In a clamp's over-centre lock, one strut carries 9.8 kN from the lower handle to the adjusting screw. Positions are (x, z) in mm with the lock shut, from a point on the screw's axis, x rearward. It turns on a 6 mm rivet at (23, -17.8), between handle walls 10 mm apart. Its other end pivots about (66, 0) in the screw's spherical cup, R4.8 and 4.6 mm across, and slides 16 mm rearward in a 10 mm bore, whose upper half is drawn in to 9.2 mm. That bore has a 6 mm slot below, through which the end must not drop, and a 9.5 mm entry hole. Shut, the strut must rest on the floor of a release lever at z -24.5, a round trough of 3 mm inner radius, pinned at (41, -19.5); lifting the lever pushes the strut back over centre. Swung 63° open, it must stop on the handle's floor at (20.3, -30.6). We need 50,000 a year.

A ball, a boss and a foot on one thin body call for a drop forging. It is 42CrMo4, hardened, because the ball, R4.5 in the R4.8 cup, touches only about 8 mm² of it under the 9.0 kN along the screw: 1,100 MPa on average and 1,650 MPa in the middle. To bear that without a dent the steel needs a yield point above 1,650 / 1.6 = 1,030 MPa, which it has at 45 HRC.

The ball is 9 mm: it passes the 9.5 mm hole but not the 6 mm slot. In the 9.2 mm upper half of the bore it has only 0.1 mm a side, so it is coined to size after forging. The body is 5 mm thick and runs in the slot with 0.5 mm a side. At the rivet a boss widens it to 9.6 mm. This nearly fills the handle and keeps the rivet from bending across a wide gap.

The foot's underside is a shallow curve of 80 mm radius. The lifted lever first pushes it close to the pin, where the force is greatest, and then rolls outward for more travel. Its rounded edges seat in the trough.

In front, a toe reaches 13.3 mm from the rivet and meets the handle's floor at 63°.

CAD program (FreeCAD, mm):

```python
"""Toggle link."""

import math

import FreeCAD as App
import Part
from FreeCAD import Vector

TOGGLE_PIVOT = (23, -17.8)
TAIL = (66, 0)  # middle of the link's ball, on the screw's axis
TOGGLE_RIVET_D = 6
RUN_PLAY = 0.2
DRAFT = 5
MOVING_SHEET = 2
HANDLE_BACK = -28
LEVER_T = 1.5
LEVER_BACK = HANDLE_BACK + MOVING_SHEET
LINK_T, LINK_EDGE_R, TAIL_R = 5, 1.6, 4.5
LINK_BOSS_R, LINK_BOSS_W = 5, 9.6  # fills the handle, so that the rivet is sheared and not bent
FOOT_Z = LEVER_BACK + LEVER_T + 0.27  # its flanks seat in the lever's round floor
LINK = [(21.5, -13.8, 12), (55.5, 0.2, 10), (65, 2.5, 0), (67, -2.5, 0), (59, -7.4, 10), (49.5, -11.3, 2),
        (65.5, FOOT_Z + 2, 2), (52.5, FOOT_Z, 80), (44, FOOT_Z, 2), (44, -13.6, 3),  # foot
        (24, -22, 12), (9.9, -22, 1.9), (9.9, -18, 1.9)]  # toe


def outline(corners, y, inset):
    """Start, middle and end of each corner's arc, with the whole outline moved in by inset."""
    points = [Vector(x, y, z) for x, z, _ in corners]
    arcs = []
    for i, (_, _, radius) in enumerate(corners):
        point = points[i]
        back = (points[i - 1] - point).normalize()
        ahead = (points[(i + 1) % len(points)] - point).normalize()
        middle = (back + ahead).normalize()
        half = back.getAngle(ahead) / 2
        shift = inset if back.cross(ahead).y < 0 else -inset  # hollow corners grow
        point = point + middle * (shift / math.sin(half))
        if radius:
            radius -= shift
        reach = radius / math.tan(half)
        arcs.append((
            point + back * reach,
            point + middle * (radius / math.sin(half) - radius),
            point + ahead * reach,
        ))
    return arcs


def outline_face(arcs):
    edges = []
    for i, (start, middle, end) in enumerate(arcs):
        edges.append(Part.makeLine(arcs[i - 1][2], start))
        if start != end:
            edges.append(Part.Arc(start, middle, end).toShape())
    return Part.Face(Part.Wire(edges))


def drafted(corners, height):
    """Solid from the XZ plane towards -Y, with flat sides and conical corners."""
    base = outline(corners, 0, 0)
    top = outline(corners, -height, height * math.tan(math.radians(DRAFT)))
    faces = [outline_face(base), outline_face(top)]
    for i, (start, middle, end) in enumerate(base):
        top_start = top[i][0]
        last, top_last = base[i - 1][2], top[i - 1][2]
        faces.append(Part.Face(Part.makePolygon([last, start, top_start, top_last, last])))
        if start != end:
            arc = Part.Arc(start, middle, end).toShape()
            angle = math.degrees(arc.LastParameter - arc.FirstParameter)
            faces.append(Part.makeLine(start, top_start).revolve(arc.Curve.Center, arc.Curve.Axis, angle))
    return Part.makeSolid(Part.makeShell(faces))


def round_front(solid, radius):
    front = min(solid.Faces, key=lambda face: face.CenterOfMass.y)
    return solid.makeFillet(radius, front.Edges)


def link_forging():
    """The ball bears on the screw's nose, and is too wide to pop out between the tube's lips."""
    web = round_front(drafted(LINK, LINK_T / 2), LINK_EDGE_R)
    boss = Part.makeCone(
        LINK_BOSS_R,
        LINK_BOSS_R - LINK_BOSS_W / 2 * math.tan(math.radians(DRAFT)),
        LINK_BOSS_W / 2,
        Vector(TOGGLE_PIVOT[0], 0, TOGGLE_PIVOT[1]),
        Vector(0, -1, 0),
    )
    boss = round_front(boss, LINK_EDGE_R / 2)
    ball = (
        Part.makeSphere(TAIL_R)
        .rotated(Vector(0, 0, 0), Vector(0, 1, 0), 70)
        .translated(Vector(TAIL[0], 0, TAIL[1]))
    )
    half = web.fuse(boss).removeSplitter()
    both = half.fuse(half.mirror(Vector(0, 0, 0), Vector(0, 1, 0))).removeSplitter()
    return both.fuse(ball).removeSplitter()


rivet_hole = Part.makeCylinder(
    (TOGGLE_RIVET_D + RUN_PLAY) / 2,
    2 * LINK_BOSS_W,
    Vector(TOGGLE_PIVOT[0], -LINK_BOSS_W, TOGGLE_PIVOT[1]),
    Vector(0, 1, 0),
)

result = link_forging().cut(rivet_hole).removeSplitter()
Part.show(result)
```
